- Hinge pin of a drive tray's handle, upright; height z in mm from the tray's underside.
- Handle, fixed to the pin: ears at z = 0.1 to 2.4 and 22.6 to 24.9, inner tails at 6.9 to 9.1 and 15.9 to 18.1.
- Frame, in which it turns: lugs at z = 4.2 to 6.6 and 18.4 to 20.8.
- All holes are 2.8 across. Both ears are countersunk on the outside at 90 degrees: 4.0 across if carried on to z = 0 and 25, so 3.8 at the ears' faces.
- A coil spring, 4.2 inside, surrounds the middle.
- Load: 325 N on each lug, square to the pin. The handle is stiff.
- Nothing may stand out beyond z = 0 or 25, where other trays pass.
- Goes in from above, by hand, and must then stay for good. It also earths the handle.
- 200,000 a year.

The pin must be strong in the middle yet soft enough at one end to close in a bench press. Cold-headed C10C steel with nickel plating does both, and conducts.

It is 2.7 across, 0.1 under its holes. Each lug pushes between an ear and a tail, so the bending moment is 325 x 3.9 x 2.6 / 6.5 = 510 N mm, or about 260 MPa. That is near the yield of this soft steel, so it needs a test.

The top has a 3.4 countersunk head that sinks into its ear. The tail has a bore of 1.8, which leaves a wall of 0.45 that flares into the lower countersink with little force and no hammering on the handle. The bore ends at z = 2, inside the ear, so the pin is solid where it bends.

Head and flare end 0.1 inside the tray's faces. Before flaring, the tail's edge is chamfered so that it finds the line of holes.

The part in FreeCAD (millimetres):

```python
"""Pivot pin."""

import FreeCAD as App
import Part
from FreeCAD import Vector

HEIGHT = 25
PIN_D = 2.7
PIN_HEAD = 3.4
PIN_SINK = 4
PIN_LAND = 0.2
PIN_BORE, PIN_BORE_Z = 1.8, 2


def pin_profile():
    """Radius and height round the pivot pin: a countersunk head above, and a hollow tail that is flared."""
    r, bore, head, seat = PIN_D / 2, PIN_BORE / 2, PIN_HEAD / 2, (PIN_SINK - PIN_HEAD) / 2
    low, neck = seat - PIN_LAND, seat + head - r
    cone, hollow = [(head, low), (head, seat), (r, neck)], [(0, PIN_BORE_Z), (bore, PIN_BORE_Z)]
    top = [(x, HEIGHT - z) for x, z in cone[::-1]] + [(0, HEIGHT - low)]
    flare = [(bore, neck), (bore + neck - low, low), *cone]
    return hollow + flare + top


profile = [Vector(x, 0, z) for x, z in pin_profile()]

face = Part.Face(Part.makePolygon(profile + profile[:1]))
result = face.revolve(Vector(0, 0, 0), Vector(0, 0, 1), 360)
Part.show(result)
```
